A robot arm hangs from the roof frame of a coffee kiosk on two parallel members, 260 mm apart between centres, of which this is one. It spans the 1,400 mm between the front and rear frame members, flush with their tops, and has 90 mm of height before it meets the ceiling's ribs. A 12 mm steel plate that carries the arm is welded under both, centred 510 mm from the front end; arm, load and mounting weigh 260 N, and the stretched arm adds a sideways moment of 70 N m when still and 157 N m at peak. The hand works up to 1 m from the mounting, so tilt matters more than strength; 120 are needed a year.

Tilt decides the section. The still arm's 70 N m loads one beam and relieves the other by 70 / 0.26 = 269 N. I use 80 × 40 × 4 hollow section on edge, with a second moment of area of 669,000 mm⁴. Counted as simply supported, each beam moves 0.09 mm, one down and one up. Over 260 mm that tilts the mounting by 0.0007, or 0.7 mm at a hand 1 m out.

A 50 × 45 × 3 tube, with 154,000 mm⁴, would let the hand drop about 3 mm.

At peak, one beam carries 157 / 0.26 + 130 = 734 N. The moment is 238 N m and the stress 14 MPa, so S235 is ample. The beam is sawn square to 1,400 mm and welded at both ends. It has no holes, because the plate below is welded on. Its 80 mm height stays clear of the ceiling's ribs.

CAD program (CadQuery, mm):

```python
"""Arm beam."""

import cadquery as cq

HALF_D = 750
TUBE_WALL = 3
TUBE_R = 5
RIM_W = 50
BEAM_W = 40
BEAM_H = 80
BEAM_WALL = 4


def tube(length, w, h, wall=TUBE_WALL):
    """Steel hollow section along x."""
    outer = cq.Workplane().box(length, w, h).edges("|X").fillet(TUBE_R + wall - TUBE_WALL)
    bore = (
        cq.Workplane()
        .box(length, w - 2 * wall, h - 2 * wall)
        .edges("|X")
        .fillet(TUBE_R - TUBE_WALL)
    )
    return outer.cut(bore)


def make_arm_beam():
    return tube(2 * (HALF_D - RIM_W), BEAM_W, BEAM_H, BEAM_WALL)


result = make_arm_beam()
```
